- Joins a centrifuge's motor to its rubber mounts, and limits how far the drive can sway.
- Datum: motor axis; angles from +x, mm.
- Motor, on top: 57 across, four M4 holes 8 deep on a circle of 44, at 45°, 135°, 225° and 315°.
- Three rubber mounts underneath: M4 studs 10 long, at radius 36, at 90°, 210° and 330°, with nuts on top.
- Three fixed stop posts, 6.4 across, at radius 56 at the same angles. The drive may move 1 sideways. Washers 11 across above the plate, and fins of equal span below, catch it after 1 of lift or drop.
- Load: motor and loaded rotor, 1.25 kg; torque 0.16 N m.
- Dry, inside the case. 3,000 a year.

Everything this part joins lies in one plane, so a flat sheet is enough: 2 mm steel, laser cut, deburred and zinc plated. No press tool is needed at this volume.

The weight is small. Each mount carries about 4 N, 14 mm outside the motor's screw circle, which bends a 25 mm wide strip of the plate with 56 / (25 x 2² / 6) = 3.4 MPa.

The outline is a triangle with its corners rounded by 8 about the stops. The holes there are 8.4 across: the post's 6.4 plus 1 all round. That leaves 3.8 of steel outside each hole, and a rim for the 11 mm washers and the fins to catch. The sides pass 36 from the axis, well clear of the motor. Holes of 4.5 take the M4 screws and studs, and a 24 mm hole opens the middle.

CAD program (FreeCAD, mm):

```python
"""Motor plate."""

import math
import FreeCAD as App
import Part
from FreeCAD import Vector

MOUNT_R = 36
MOUNT_ANGLES = (90, 210, 330)
PLATE_T = 2
STOP_R = 56
STOP_PLAY = 1
MOTOR_PCD = 44
BOSS = 6.4
CORNER_R = 8


def polar(r, degrees, x=0, y=0):
    return Vector(x + r * math.cos(math.radians(degrees)), y + r * math.sin(math.radians(degrees)), 0)


MOUNTS, STOPS = ([polar(r, a) for a in MOUNT_ANGLES] for r in (MOUNT_R, STOP_R))
MOTOR_SCREWS = [polar(MOTOR_PCD / 2, a) for a in (45, 135, 225, 315)]


def motor_plate_outline():
    corners = [
        [polar(CORNER_R, a + turn, p.x, p.y) for turn in (-60, 0, 60)]
        for p, a in zip(STOPS, MOUNT_ANGLES)
    ]
    edges = []
    for i, (start, middle, end) in enumerate(corners):
        next_start = corners[(i + 1) % len(corners)][0]
        edges.append(Part.Arc(start, middle, end).toShape())
        edges.append(Part.LineSegment(end, next_start).toShape())
    return Part.Face(Part.Wire(edges))


outline = motor_plate_outline()
thickness = PLATE_T

sheet = outline.extrude(Vector(0, 0, thickness))

holes = [Part.makeCylinder(BOSS / 2 + STOP_PLAY, thickness, p) for p in STOPS]
holes += [Part.makeCylinder(2.25, thickness, p) for p in MOUNTS + MOTOR_SCREWS]
holes.append(Part.makeCylinder(12, thickness))

result = sheet.cut(Part.makeCompound(holes))
Part.show(result)
```
